The rod carries a 40 mm air piston's force out to a lever, up to 1,257 N pushing and 1,056 N pulling, with 375 mm between the end pivots at full reach. Forward from the piston's rear face, it takes the piston (32.7 mm long) and a cushion sleeve (27.5 mm), both bored 12 mm and the sleeve's far edge chamfered 0.5 mm, clamped by an M10 x 1.25 nut behind the piston at 12 N·m; it then slides in a 16 H7 bronze bush and a 16 mm rubber seal whose wiper ends at 167 mm when retracted. At 179 mm come a shoulder and the standard M12 x 1.25 end, 24 mm long, with 13 mm spanner flats behind it; the factory is dusty, and 5,000 are needed a year.

Bush, seal and dust call for a hard, smooth surface, and that can be bought: C45 bar, ground, chromed and polished to 16 f7. Only the two ends and the flats are machined.

The rear is turned to 11.97 mm for piston and sleeve, and the step at 60.2 mm takes the push. Its contact ring is π/4 × (15.97² − 13²) = 68 mm², so 1,257 N adds 19 MPa there. Behind the piston, 14 mm of M10 stud gives the nut 1.4 diameters. The thread relief lies inside the piston, so the nut can draw up fully.

The flats, with their 3 mm end radius, run 8.1 mm back from the shoulder, to 170.9 mm, so they stay 3.9 mm clear of the wiper when retracted. A taper 1.5 mm long at the shoulder eases the rod through its seal at assembly.

As a pin-ended column of 375 mm the 16 mm section buckles near 46 kN, so thrust does not set the diameter.

The model, in CadQuery:

```python
"""Piston rod. z = 0 is the stud's rear end, 14 mm behind the piston's rear face; +z runs forward."""

import cadquery as cq

STROKE = 80
TRAVEL = STROKE + 0.3  # the stroke is held to +1/-0
BODY_L = 105 + STROKE
ROD_D = 15.97  # chromed and polished bar, 16 f7
ROD_STANDOUT = 30
END_THREAD = 12
END_L = 24
FLATS_AF, FLATS_L, FLATS_R = 13, 8.5, 3
LEAD = 0.5  # lead-in of seats and shafts
COVER_L = 27
SPIGOT_L = 9
COVER_TOP = COVER_L + SPIGOT_L
BARREL_L = BODY_L - 2 * COVER_L
PISTON_L = BARREL_L - 2 * SPIGOT_L - TRAVEL
SLEEVE_L = 27.5
STUD_THREAD = 10
STUD_L = 17
STUD_ENGAGED = 14
JOURNAL_D = 11.97
RELIEF_W, RELIEF_DEPTH = 2.5, 0.9  # thread reliefs
ROD_START = COVER_TOP - STUD_ENGAGED
ROD_STEP = STUD_ENGAGED + PISTON_L + SLEEVE_L
ROD_SHOULDER = BODY_L + ROD_STANDOUT - ROD_START
ROD_L = ROD_SHOULDER + END_L
SEAL_LEAD_L, SEAL_LEAD = 1.5, 0.6  # eases the rod through its seal

STUD_ROOT = STUD_THREAD - 2 * RELIEF_DEPTH
END_ROOT = END_THREAD - 2 * RELIEF_DEPTH

# Half of the rod's section, from (diameter, z) corners
section = [
    (0, 0),
    (STUD_ROOT, 0),
    (STUD_THREAD, RELIEF_DEPTH),
    (STUD_THREAD, STUD_L - RELIEF_W),
    (STUD_ROOT, STUD_L - RELIEF_W),
    (STUD_ROOT, STUD_L),
    (JOURNAL_D - 2 * LEAD, STUD_L),
    (JOURNAL_D, STUD_L + LEAD),
    (JOURNAL_D, ROD_STEP),
    (ROD_D, ROD_STEP),
    (ROD_D, ROD_SHOULDER - SEAL_LEAD_L),
    (ROD_D - 2 * SEAL_LEAD, ROD_SHOULDER),
    (END_ROOT, ROD_SHOULDER),
    (END_ROOT, ROD_SHOULDER + RELIEF_W),
    (END_THREAD, ROD_SHOULDER + RELIEF_W),
    (END_THREAD, ROD_L - RELIEF_DEPTH),
    (END_ROOT, ROD_L),
    (0, ROD_L),
]
rod = (
    cq.Workplane("XZ")
    .polyline([(d / 2, z) for d, z in section])
    .close()
    .revolve(360, (0, 0, 0), (0, 1, 0))
)

# spanner flats
flats = (
    cq.Workplane("XZ", origin=(0, 0, ROD_SHOULDER))
    .rarray(FLATS_AF + ROD_D, 1, 2, 1)
    .rect(ROD_D, 2 * FLATS_L)
    .extrude(ROD_D, both=True)
    .edges("|Y")
    .fillet(FLATS_R)
)

result = rod.cut(flats)
```
